- Squeezes the end of a harness strap, or the chest wrap in mid-length, against a metal plate, so that the strap can be changed in the clinic.
- Datum: midway between two M5 threads in that plate, 24 apart across the strap. At the chest wrap, which is 120 wide, they lie along it.
- Cloth: 2 to 5 thick, at least 45 wide, with a hole over each thread.
- Screws have button heads of 9.5 diameter.
- The plate's edge may be as near as 10 from the line of the threads.
- Pull along the strap: 500 N at a shoulder, where two straps share 1,000 N.
- Lies near skin and clothes; sweat and disinfectant.
- 840 a year, all alike.

Screw heads alone would press on two small rings of cloth and tear it. A plate spreads the squeeze across the strap.

With friction of 0.2 on both faces, 500 N needs 1,250 N of clamping, or 625 N a screw, which is little for an M5. The screws also pass through the cloth, so it can't creep out if it settles.

The plate is 40 long, so its ends stay 2.5 mm inside the narrowest strap. It is 16 wide: 3.25 mm more than the heads on each side, and still 2 mm inside the nearest plate edge. The corners have a radius of 4, so that they don't catch clothes.

I laser-cut it from 3 mm 5052 and anodise it against sweat. The laser leaves square edges, sharp enough to scratch skin and fray cloth, so they are broken by 0.5 mm all round, at the holes too, before it is anodised. One size serves every place, so a clinic needs only one spare.

CAD program (CadQuery, mm):

```python
"""Strap clamp. Its face on the cloth is z = 0, so the datum's plate lies the cloth's thickness below; x runs along the line of the threads."""

import cadquery as cq

CLEAR = {3: 3.4, 4: 4.5, 5: 5.5, 6: 6.6, 8: 9, 10: 11}

CLAMP_T, CLAMP_SCREWS = 3, (-12, 12)  # the plates that hold the harness
CLAMP_EDGE = 0.5  # chamfer that spares skin and cloth, cut before anodising


def make_strap_clamp():
    return (
        cq.Workplane("XY")
        .rect(40, 16)
        .extrude(CLAMP_T)
        .edges("|Z")
        .fillet(4)
        .faces(">Z")
        .workplane(origin=(0, 0, CLAMP_T))
        .pushPoints([(u, 0) for u in CLAMP_SCREWS])
        .hole(CLEAR[5])
        .faces("|Z")
        .edges()
        .chamfer(CLAMP_EDGE)  # at the holes too
    )


result = make_strap_clamp()
```
